- Keeps a swinging arm centred between two bearings on its 10 mm pivot shaft. One sits on each side.
- Datum: the arm block's side face. The bearing's near face lies 15 mm from it.
- The arm needs about 0.1 mm of end play at each spacer.
- Bearing: 10 × 26 × 8 mm. The spacer turns with its inner ring, which is about 15 mm across, and may not touch the outer ring.
- A fixed plate, 5 mm thick, lies against the bearing's bracket. Its top edge runs below the shaft and has a round notch, 9 mm in radius and centred on the shaft. The spacer goes in from above.
- Side load: about 25 N, with the rover on a slope.
- Four a year. Low mass is welcome.

With only 25 N along the shaft, strength doesn't matter and 6061 is enough. The spacer is turned and drilled from bar.

Length is the size that counts. At 14.9 mm it fills the 15 mm gap less the 0.1 mm of play, so the arm stays centred and the bearings aren't squeezed.

The outside is 14 mm. That stays on the inner ring and leaves 2 mm of air in the fixed plate's notch. The bore is 10.1 mm, so the shaft slides through the spacer by hand while arm and spacer are held in place.

Both ends are alike, with 0.3 mm chamfers inside and out. It can go on either way round.

The part in build123d (millimetres):

```python
"""Shoulder spacer."""

from build123d import *

LEAD = 0.5  # lead-in of bores and shafts
BRACKET_X = 95
BRACKET_T = 10
PIVOT_D = 10
SPACER_D = 14
BLOCK = (140, 50, 60)
Z = Vector(0, 0, 1)


def aim(at, z_way, x_way=None):
    return Location(Plane(at, x_dir=x_way, z_dir=z_way))


def rod(d, z0, z1, at=(0, 0), mode=Mode.ADD):
    with Locations((*at, (z0 + z1) / 2)):
        Cylinder(d / 2, abs(z1 - z0), mode=mode)


def boss(at, toward, d, length, mode=Mode.ADD):
    with Locations(aim(at, toward)):
        Cylinder(d / 2, length, align=(Align.CENTER, Align.CENTER, Align.MIN), mode=mode)


def hole(at, toward, d, depth, lead=0, far=0):
    """A bore from at; lead chamfers its mouth and far its other end."""
    boss(at, toward, d, depth, Mode.SUBTRACT)
    for start, inward, size in ((Vector(at), toward, lead), (Vector(at) + toward * depth, -toward, far)):
        if size:
            with Locations(aim(start, inward)):
                Cone(d / 2 + size, d / 2, size, align=(Align.CENTER, Align.CENTER, Align.MIN), mode=Mode.SUBTRACT)


def lead_in(part, *rims, size=LEAD):
    """Chamfers the circular edges about z that are given as (diameter, z)."""
    rounds = part.edges().filter_by(GeomType.CIRCLE)
    chamfer([e for e in rounds for d, z in rims if abs(2 * e.radius - d) < 1e-4 and (e.arc_center - Vector(0, 0, z)).length < 1e-4], size)


outside = SPACER_D
bore = PIVOT_D + 0.1
length = BRACKET_X - BRACKET_T - BLOCK[0] / 2 - 0.1
lead = 0.3

with BuildPart() as part:
    rod(outside, 0, length)
    hole((0, 0, 0), Z, bore, length, lead, lead)
    lead_in(part, (outside, 0), (outside, length), size=lead)

result = part.part
```
